The last gear in a toy robot's foot turns the wheel axle, a 3 mm hexagonal steel bar. Its driver has 10 teeth of module 0.5, shifted outward by 0.3 module, on an axis 10 mm away, and the reduction is 3:1. Taken along the axle from the foot's middle, the driver's teeth lie from 12.9 to 16.7 mm, and its larger wheel fills the space inward of 12.9 mm. A bearing wall with a 5.65 mm bore stands from 17.1 to 18.8 mm, and the hub of the road wheel begins at 21.7 mm. The gear must carry the axle in that wall and keep its own place along it. Torque is 0.04 N m in use and 0.14 N m at a stall; 200,000 are needed yearly.

The hexagonal axle cannot run in a round bore, so the gear brings its own journal. A spigot of 5.4 mm grows from one side, passes through the bearing wall with just under 0.2 mm of play, and butts against the wheel's hub. This fixes the overall length at 8.5 mm, from 13.2 to 21.7 mm.

Thirty teeth of module 0.5 give the ratio. They are shifted inward by 0.3 module to match the driver, and their 3.2 mm face lies wholly within its teeth.

The hexagonal bore is 0.06 mm tighter than the bar and is pressed on, so its flats carry the stall torque without key or glue. A conical mouth on the spigot guides the bar in. About 1 mm of wall remains outside the bore's corners. Acetal suits both teeth and journal, and one injection moulding makes them together.

CAD program (build123d, mm):

```python
"""Shaft gear. Z runs outward along the axle from the inner face of the teeth, which lies 13.2 mm from the foot's middle. The road wheel's hub butts against the spigot."""

import math
from build123d import *

DRAFT = 0.7
LEAD_IN = 0.3
WHEEL_X = 24.5
WHEEL_SPIGOT = 2.8
MODULE = 0.5
SHIFT = 0.3
BACKLASH = 0.14
WHEEL = 30
SHAFT_GEAR_FACE = 3.2
GEAR_STEP = 3.3
HEX_SHAFT = 3
SPIGOT_D = 5.4


def polar(r, degrees):
    return Vector(r * math.cos(math.radians(degrees)), r * math.sin(math.radians(degrees)), 0)


def outline(points, corner=0.0, grow=0.0):
    """A face through the corners, its sides moved outward by grow. corner: their radius, or one for each; where the sides are short it is less."""
    spots, count = [Vector(p) for p in points], len(points)
    radii = corner if isinstance(corner, list) else [corner] * count
    if sum(spots[k - 1].cross(spots[k]).Z for k in range(count)) < 0:
        spots, radii = spots[::-1], radii[::-1]
    ways = [(spots[(k + 1) % count] - spots[k]).normalized() for k in range(count)]
    outward = [Vector(w.Y, -w.X) for w in ways]
    spots = [spots[k] + (outward[k - 1] + outward[k]) * (grow / (1 + ways[k - 1].dot(ways[k]))) for k in range(count)]
    sides = [(spots[(k + 1) % count] - spots[k]).length for k in range(count)]
    turns = [math.acos(max(-1, min(1, ways[k - 1].dot(ways[k])))) for k in range(count)]
    wanted = [r * math.tan(turn / 2) for r, turn in zip(radii, turns)]
    share = [min(1, 0.96 * sides[k] / (wanted[k] + wanted[(k + 1) % count] + 1e-9)) for k in range(count)]
    cuts = [wanted[k] * min(share[k - 1], share[k]) for k in range(count)]
    edges = []
    for k, spot in enumerate(spots):
        if cuts[k] > 1e-3:
            edges.append(Edge.make_tangent_arc(spot - ways[k - 1] * cuts[k], ways[k - 1], spot + ways[k] * cuts[k]))
        edges.append(Edge.make_line(spot + ways[k] * cuts[k], spots[(k + 1) % count] - ways[k] * cuts[(k + 1) % count]))
    return Face(Wire(edges))


def slab(face, z0, z1, taper=0.0):
    """The face, extruded from z0 to z1; it narrows on the way by taper degrees."""
    with BuildPart() as part:
        extrude(Pos(0, 0, z0) * face, amount=abs(z1 - z0), dir=(0, 0, math.copysign(1, z1 - z0)), taper=taper)
    return part.solid()


def rod(d, start, end, d_end=None):
    """A cylinder, or a cone, from point to point."""
    run = Vector(end) - Vector(start)
    place = Plane(start, z_dir=run)
    return Solid.make_cone(d / 2, d_end / 2, run.length, place) if d_end and d_end != d else Solid.make_cylinder(d / 2, run.length, place)


def peg(x, y, d, z0, z1, draft=DRAFT):
    """A round boss or hole along Z, d across at z0, that widens toward z1 by the draft."""
    return rod(d, (x, y, z0), (x, y, z1), d + 2 * abs(z1 - z0) * math.tan(math.radians(draft)))


def mouth_cone(d, z, way, x=0.0, y=0.0):
    """The lead-in of a bore that opens at z and runs along way x Z."""
    return rod(d + 4 * LEAD_IN, (x, y, z - way * LEAD_IN), (x, y, z + way * 2 * LEAD_IN), d - 2 * LEAD_IN)


def hex_bar(across, z0, z1, taper=0.0):
    """Its corners lie on X."""
    return slab(outline([tuple(polar(across / math.sqrt(3), 60 * k))[:2] for k in range(6)]), z0, z1, taper)


def teeth(module, count, shift, kept=None):
    """An involute gear of 20 degrees with a tooth on +X; kept: only so many teeth, counted from there."""
    pitch, pressure = module * count / 2, math.radians(20)
    base, root, tip = pitch * math.cos(pressure), pitch - module * (1.25 - shift), pitch + module * (1 + shift) - 0.1 * module * (shift > 0)
    involute = lambda a: math.tan(a) - a
    thick = (math.pi / 2 + 2 * shift * math.tan(pressure) - BACKLASH / 2) / count + involute(pressure)
    start = max(base, root)
    flank = [(r, math.degrees(thick - involute(math.acos(min(base / r, 1))))) for r in (start + (tip - start) * k / 2 for k in range(3))]
    edges, foot = [], flank[0][1]
    for k in range(kept or count):
        at = 360 * k / count
        up, down = [polar(r, at - a) for r, a in flank], [polar(r, at + a) for r, a in reversed(flank)]
        last = 360 * (k + 1) / count if k + 1 < (kept or count) else 360
        edges += [Edge.make_three_point_arc(*up), Edge.make_line(up[-1], down[0]), Edge.make_three_point_arc(*down)]
        edges.append(Edge.make_three_point_arc(polar(root, at + foot), polar(root, (at + last) / 2), polar(root, last - foot)))
        if start > root:
            edges += [Edge.make_line(polar(root, at - foot), up[0]), Edge.make_line(down[-1], polar(root, at + foot))]
    return Face(Wire(edges))


def plain_gear(module, count, shift, width, bore, spigot=0.0):
    with BuildPart() as gear:
        extrude(teeth(module, count, shift), amount=width, dir=(0, 0, 1))
        if spigot:
            add(peg(0, 0, SPIGOT_D, width + spigot, width - 1, 0.55))
        add(bore, mode=Mode.SUBTRACT)
    return gear.part


def hex_bore(mouth, floor):
    """For a press fit on a hexagon shaft."""
    way = math.copysign(1, floor - mouth)
    return [hex_bar(HEX_SHAFT - 0.06, mouth - way, floor), mouth_cone(HEX_SHAFT + 0.3, mouth, way)]


FOOT_GEAR_X = 3.3

length = WHEEL_X - WHEEL_SPIGOT - FOOT_GEAR_X - 3 * GEAR_STEP

result = plain_gear(MODULE, WHEEL, -SHIFT, SHAFT_GEAR_FACE, hex_bore(length, -1), length - SHAFT_GEAR_FACE)
```
